This hollow shaft joins motor, reducer input and brake in a robot's wrist joint: 1.2 N m peak, 4,500 rpm. A 12 mm cable tube passes through it, turning separately. Positions in mm from the front end:

- 0 to 10.5: reducer cam, 16 H7 bore, 15.04 across two flats; 52 N thrust both ways.
- 16 to 20: lip seal for 17 mm.
- 22.5 to 27.5 and 54.5 to 59.5: ball bearings, 17 mm bore. The front one takes the thrust; the rear one is pushed forward by a spring.
- 32.5 to 48.5: magnet ring, 19.5 mm bore.
- 62.5 to 70.5: brake pack, pressed together with 46 N. Its two washers are keyed, with a 16.15 mm bore and 15.2 across flats; the star between them must be able to slip.
- 74.75 to 77.25: encoder ring, 15 mm bore.

Three per arm, 3,000 a year.

Every neighbour slides on from one end or the other, so the shaft is thickest in the middle and steps down both ways. It is turned from 42CrMo4, with flats milled and journals ground.

A 13 mm bore clears the cable tube by 0.5 mm all round. Walls fall to about 1 mm at the ends, yet 1.2 N m gives only some 4 MPa there.

The cam's seat is 16.035 mm, a press fit that holds the thrust away from the shoulder behind it. Both journals are 17.01 mm. The front bearing sits between a shoulder and a snap-ring groove, so it takes thrust both ways. The magnet ring stops on a 22 mm collar, and both bonded seats are 0.06 mm small for the glue.

The seal's lip, 16.7 mm wide when free, has to pass over the step up to 17.01 mm, 10.5 mm from the front end, and a sharp corner there could cut it. So the step has a rounded lead-in, 0.3 mm deep and 1 mm long, which runs into the journal without an edge. It starts at 16.41 mm, inside the free lip, and its lower edge is rounded with emery cloth; the 0.19 mm of shoulder left is enough for the cam's 52 N.

Flats 15 mm apart drive the cam and key the brake's washers, while the star runs on the round. A circlip groove closes the pack, and a last shoulder sets the encoder ring's distance.

The model, in FreeCAD:

```python
"""Small rotor shaft. Its front end lies at z = 3.5, and z runs toward the encoder ring."""

import math
import FreeCAD as App
import Part
from FreeCAD import Vector

BOND = 0.06
CAM_PRESS = 0.035  # the rotor shaft's grip in the wave generator's H7 bore, which alone holds the thrust away from the shoulder
SEAL_LEAD_IN = (0.3, 1)  # depth and length of the way up to the front journal, so that no sharp step cuts the seal's lip; emery cloth rounds its lower edge
# strain-wave reducer, size 14
hub_end = 14
# frameless motor and its shaft
stack = (36, 52)
wall_z = 58
bearing = (17, 26, 5)
bearing_z = 26
shaft_end = 16
flats = 15
shaft_bore = 13
rotor_seat = 19.5
# the front bearing's snap rings: their thickness, and the outside and inside of the one on the shaft
snap_t = 1.2
shaft_ring = (19.6, 16.2)
# brake, encoders and board; the circlip is DIN 471: its groove, thickness and outside
circlip = (15.2, 1, 19.6)
ring_seat = 15
read_gap = 1.25
OUTPUT_Z = 2
SHAFT_GAP = 1.5
REAR_WALL = 9
LOW_PILLAR = 15
MOTOR_RING_T = 2.5
STAR_GAP = 0.5
STAR_T = 2
WASHER_T, LINING_T, CLUTCH_SPRING = 1, 0.5, 2.5  # the star lies between two keyed washers with friction linings, and slips if the pin drops at speed
SHIM_T, GROOVE_PLAY = 0.5, 0.1  # a shim of 0.2 to 0.7 between the clutch spring and its circlip sets the torque at which it slips
bearing_end = bearing_z + bearing[2]
rear = wall_z + REAR_WALL
board = rear + LOW_PILLAR
star = rear + STAR_GAP
clutch_start = star - LINING_T - WASHER_T
clutch_end = star + STAR_T + LINING_T + WASHER_T + CLUTCH_SPRING
groove = clutch_end + SHIM_T
motor_ring = board - read_gap - MOTOR_RING_T
K5 = 0.01


def turned(start, outside, inside, edge):
    """Half section (r, z) of a turned piece from its steps (diameter, up to z), with each outer corner chamfered if both its sides are long enough."""
    def stairs(steps):
        levels = [start, *(z for _, z in steps)]
        return [(d / 2, z) for (d, _), low, high in zip(steps, levels, levels[1:]) for z in (low, high)]

    corners = stairs(outside) + stairs(inside)[::-1]
    points = []
    for before, p, after in zip(corners[-1:] + corners, corners, corners[1:] + corners[:1]):
        a, b = math.dist(before, p), math.dist(p, after)
        convex = (p[0] - before[0]) * (after[1] - p[1]) - (p[1] - before[1]) * (after[0] - p[0]) > 0
        if edge and convex and min(a, b) > 2.2 * edge:
            points += [tuple(u + (v - u) * edge / far for u, v in zip(p, q)) for q, far in ((before, a), (after, b))]
        else:
            points.append(p)
    return points


def outline(points):
    """A face through the points. A point in a list of its own is the middle of an arc."""
    edges = []
    for before, p, after in zip(points[-1:] + points, points, points[1:] + points[:1]):
        if isinstance(p, list):
            edges.append(Part.Arc(Vector(0, *before), Vector(0, *p[0]), Vector(0, *after)).toShape())
        elif not isinstance(after, list):
            edges.append(Part.LineSegment(Vector(0, *p), Vector(0, *after)).toShape())
    return Part.Face(Part.Wire(edges))


def make_round(profile):
    return outline(profile).revolve(Vector(0, 0, 0), Vector(0, 0, 1), 360)


def shaft_groove(d, low, high):
    """What a grooving tool takes from a shaft, down to d."""
    return make_round(turned(low, [(d + 6, high)], [(d, high)], 0))


def shaft_ends():
    """The two stretches with flats: under the wave generator, and under the brake's washers."""
    return (OUTPUT_Z + SHAFT_GAP, hub_end), (clutch_start, motor_ring + MOTOR_RING_T)


def seal_lead_in(r, z):
    """The way up from a shoulder to a journal, for a seal's lip: an arc that ends tangent."""
    deep, long = SEAL_LEAD_IN
    radius = (deep ** 2 + long ** 2) / (2 * deep)
    return [(r - deep, z), [(r - radius + math.sqrt(radius ** 2 - long ** 2 / 4), z + long / 2)], (r, z + long)]


def rotor_shaft_profile():
    (start, hub), (star, end) = shaft_ends()
    journal, seat = bearing[0] + K5, rotor_seat - BOND
    points = turned(start, [(shaft_end + CAM_PRESS, hub), (journal, bearing_end), (seat, stack[1]), (rotor_seat + 2.5, stack[1] + 2),
                            (seat, wall_z), (journal, star), (shaft_end - BOND, motor_ring), (ring_seat - BOND, end)], [(shaft_bore, end)], 0.3)
    corner = (journal / 2, hub)  # on the small shaft this step is too low for a chamfer
    return [q for p in points for q in (seal_lead_in(*p) if p == corner else [p])]


def shaft_grooves():
    """For the front bearing's snap ring and the brake's circlip."""
    return ((shaft_ring[1], bearing_z - snap_t - GROOVE_PLAY, bearing_z), (circlip[0], groove - GROOVE_PLAY, groove + circlip[1]))


shaft = make_round(rotor_shaft_profile())
for low, high in shaft_ends():
    for y in (-flats / 2 - 4, flats / 2):
        shaft = shaft.cut(Part.makeBox(shaft_end, 4, high - low, Vector(-shaft_end / 2, y, low)))
for d, low, high in shaft_grooves():
    shaft = shaft.cut(shaft_groove(d, low, high))

result = shaft.removeSplitter()
Part.show(result)
```
